- Leads air and paper particles from a ring of openings in a mill's bottom plate inward to the eye of a fan below.
- Datum: the rotor's upright axis, and the underside of the bottom plate.
- Bottom plate: openings between radii of 171 and 199 mm; six M6 threads at 218 mm radius, 60 degrees apart.
- Fan cover: a flat steel ring of 180 mm bore, 424 mm outside and 3 mm thick. Its upper face lies 57 mm below the datum, and the funnel carries it. A 44 mm shaft turns in the middle of its bore.
- Neighbours outside: four upright rods of 20 mm diameter, the nearest centred at 239 mm radius. A motor plate behind can come as near as 234 mm to the axis.
- Flow: about 800 m³/h (estimate, to be tested), dry, with particles of about 12 mm.
- Quantity: 150 a year.

The openings form a ring and the fan's eye is round, so the part is a cone. At 150 a year I spin it from 2 mm DC01 over one simple form. That gives a seamless inside, with no weld for shred to catch on, and needs no press tool.

The flange starts at about 210 mm radius, outside the openings' 199 mm, so no ledge lies under them. From there the wall falls inward at 27 degrees to a hole of 180 mm, equal to the eye. The available 57 mm of height allows no steeper wall over that width, so the air has to carry the particles. At the estimated flow it passes the hole, round the shaft, at 800 / 3,600 / 0.0239 = 9.3 m/s.

The flange ends at 226 mm radius, almost 3 mm clear of the nearest rod. Its six 7 mm holes are drilled in a jig to match the threads, and the heads of M6 screws sit on its flat part. A narrow flat foot round the hole seats on the fan cover and is welded to it.

The part in build123d (millimetres):

```python
"""Fan funnel, about the rotor's axis. Its foot stands on z = 0, the fan cover's upper face; the underside of the bottom plate is at z = 57."""

import math
from build123d import *

TUBE_HOLE = 7
FAN_EYE_R = 90
FUNNEL_H, FUNNEL_T, FUNNEL_RADII, FUNNEL_BOLT_R = 57, 2, (FAN_EYE_R, 98, 208, 226), 218  # hole, foot, rim and flange


def sin(degrees):
    return math.sin(math.radians(degrees))


def cos(degrees):
    return math.cos(math.radians(degrees))


def strip(middle, t, bend=1):
    """Section of a sheet t thick, folded along the points of its middle line with an inside radius of bend times t."""
    points = [Vector(p) for p in middle]
    ways = [(b - a).normalized() for a, b in zip(points, points[1:])]
    turns = list(zip(ways[:1] + ways, ways + ways[-1:]))
    lefts = [Vector(-(a + b).Y, (a + b).X) * (t / 2 / (1 + a.dot(b))) for a, b in turns]
    with BuildSketch() as section:
        Polygon(*[p - n for p, n in zip(points, lefts)], *[p + n for p, n in zip(points, lefts)][::-1], align=None)
        for p, n, (a, b) in list(zip(points, lefts, turns))[1:-1]:
            inward = n if a.cross(b).Z > 0 else -n
            fillet(section.vertices().sort_by_distance(p + inward)[0], bend * t)
            fillet(section.vertices().sort_by_distance(p - inward)[0], (bend + 1) * t)
    return section.sketch


def cone_section(radii, height, t):
    """Section of a spun cone with a flat foot and a flange."""
    return strip(list(zip(radii, [t / 2] * 2 + [height - t / 2] * 2)), t, 3)


def spun_cone(radii, height, t):
    with BuildPart() as cone:
        revolve(Plane.XZ * cone_section(radii, height, t), Axis.Z)
    return cone.part


def six_round(radius):
    return [(radius * cos(a), radius * sin(a)) for a in range(0, 360, 60)]


FUNNEL_BOLTS = six_round(FUNNEL_BOLT_R)

with BuildPart() as funnel:
    add(spun_cone(FUNNEL_RADII, FUNNEL_H, FUNNEL_T))
    with Locations(*FUNNEL_BOLTS):
        Hole(TUBE_HOLE / 2)

result = funnel.part
```
